Over the brake of a robot joint we need a support that holds an encoder head and a small ball bearing on one axis, carries the drive board and cap, and leads the board's heat away. Zero is its seat on the motor's rear plate; heights in mm.

- **Seat:** recess 87 H8, 1 deep; M3 threads on a 78 circle at 24°, 120°, 200° and 280°, for screws 25 long.
- **Brake:** 70 across, up to 16.
- **Encoder head:** 70.9 across, back face at 23; three M2 × 4 screws on a 66 circle at 110°, 230° and 350°. Metal close behind its coils, inside 62, disturbs it.
- **Bearing:** 27 outside, 23.9–27.9, with a 28.5 flange on top, 0.8 thick. It gets warm.
- **Board:** underside at 28.5; three M3 studs on a 75 circle at 60°, 180° and 300°. Hot transistors at x −26 to 10, y −34 to −24.

Leads pass at 0°. 1,200 yearly.

One turned cup can hold head, bearing and seat on one axis, and aluminium carries the heat, so I turn it from 6061-T6 bar. Its outside is 86.96 and fits the recess.

The wall is then milled away to four legs, 14 wide and 8 thick, over the screw positions. Their uneven spacing lets the part fit one way only and leaves 0° open for the leads. The legs' inner faces, on a 71 circle, centre the encoder head. The 25 mm screws sit in counterbores 5 deep.

The floor is 2.5 thick. Inside 62 it is relieved by 1 mm behind the coils, which leaves room for a ferrite sheet. A raised hub holds the bearing. Warmth would loosen a light press fit, so the bore is 27.02 H7 and the ring is held with retaining compound.

Three bosses, 6 wide and 3 high, carry the board. A thermal pad fills the gap under the transistors, and heat flows down the legs.

The model, in CadQuery:

```python
"""Large encoder carrier. It holds the encoder head and the tube's bearing on one axis, carries board and cap, and leads the bridge's heat into the housing.
Its seat on the rear plate lies at z = 15, so every z here is 15 more than the height over the seat."""

import math
import cadquery as cq

LEAD_IN = 0.5  # chamfer on bores, plugs and spigots
EDGE = 0.3  # the same on small shafts and thin rings
SLIP = 0.02  # radial clearance of a pilot
CLEARANCE = {2: 2.4, 2.5: 2.9, 3: 3.4, 4: 4.5, 5: 5.5, 6: 6.6, 8: 9}
COUNTERBORE = {2.5: 5, 3: 6, 4: 8, 6: 10.5}

rear_z, rear = 12, 4
# Brake, carrier with the tube's bearing (F6704), and board
brake, brake_height = 35, 16
carrier, leg, leg_circle, leg_sunk = 43.5, 14, 39, 5
guide, post_circle = (10, 13.5, 4), 37.5

REAR_RECESS = 1
POST_ANGLES = (60, 180, 300)
LEG_ANGLES = (24, 120, 200, 280)
CARRIER_FLOOR = 2.5
BOARD_BOSS_WIDE, BOARD_BOSS_HIGH, BOARD_BOSS_INWARD = 6, 3, 3.5
GUIDE_FLANGE_WIDE, GUIDE_FLANGE_THICK = 0.75, 0.8
HEAD_ANGLES = (110, 230, 350)
BOARD = 1.6
SENSOR_GAP = 0.6
HEAD_RELIEF = 1

# levels along the axis
rear_top = rear_z + rear
brake_z = rear_top - REAR_RECESS
brake_top = brake_z + brake_height
shaft_top = brake_top + 2.8
encoder_top = shaft_top + 2
head_z = encoder_top + SENSOR_GAP
floor_z = head_z + BOARD
floor_top = floor_z + CARRIER_FLOOR
board_z = floor_top + BOARD_BOSS_HIGH
guide_z = board_z - 0.6 - guide[2]
cup = brake + 0.5
head_circle = brake - 2
relief = head_circle - 2


def polar(r, angle):
    return r * math.cos(math.radians(angle)), r * math.sin(math.radians(angle))


def on_circle(r, angles):
    return [polar(r, angle) for angle in angles]


def level(z):
    return cq.Workplane("XY", origin=(0, 0, z))


def gaps_between(inner, outer, angles, wide, z, high):
    """A ring, less the bars that stay standing in it."""
    gaps = level(z).circle(outer).circle(inner).extrude(high)
    bar = level(z).box(outer + 1, wide, high, centered=(False, True, False))
    for angle in angles:
        gaps = gaps.cut(bar.rotate((0, 0, 0), (0, 0, 1), angle))
    return gaps


# Radius and height of the bearing's hub, and the radius at which the board's bosses begin
hub = guide[1] + 2 * GUIDE_FLANGE_WIDE
seat = guide_z + guide[2] - GUIDE_FLANGE_THICK
ring = post_circle - BOARD_BOSS_INWARD

# A cup over the brake, piloted in the rear plate's recess. It runs warm, so retaining compound holds the tube's bearing in a slip seat.
bore, outside = guide[1] + SLIP / 2, carrier - SLIP
carrier_outline = [
    (bore, floor_z + HEAD_RELIEF),
    (relief, floor_z + HEAD_RELIEF),
    (relief, floor_z),
    (cup, floor_z),
    (cup, brake_z + LEAD_IN),
    (cup + LEAD_IN, brake_z),
    (outside - EDGE, brake_z),
    (outside, brake_z + EDGE),
    (outside, board_z),
    (ring, board_z),
    (ring, floor_top),
    (hub, floor_top),
    (hub, seat),
    (bore + EDGE, seat),
    (bore, seat - EDGE),
]

result = (
    cq.Workplane("XZ")
    .polyline(carrier_outline)
    .close()
    .revolve(360, (0, 0, 0), (0, 1, 0))
    .cut(gaps_between(cup - 1, carrier + 1, LEG_ANGLES, leg, brake_z, floor_z - brake_z))
    .cut(gaps_between(ring - 1, carrier + 1, POST_ANGLES, BOARD_BOSS_WIDE, floor_top, BOARD_BOSS_HIGH))
    .copyWorkplane(level(floor_top))
    .pushPoints(on_circle(leg_circle, LEG_ANGLES))
    .cboreHole(CLEARANCE[3], COUNTERBORE[3], leg_sunk)
    .copyWorkplane(level(board_z))
    .pushPoints(on_circle(post_circle, POST_ANGLES))
    .hole(3)
    .copyWorkplane(level(floor_top))
    .pushPoints(on_circle(head_circle, HEAD_ANGLES))
    .hole(2)
)
```
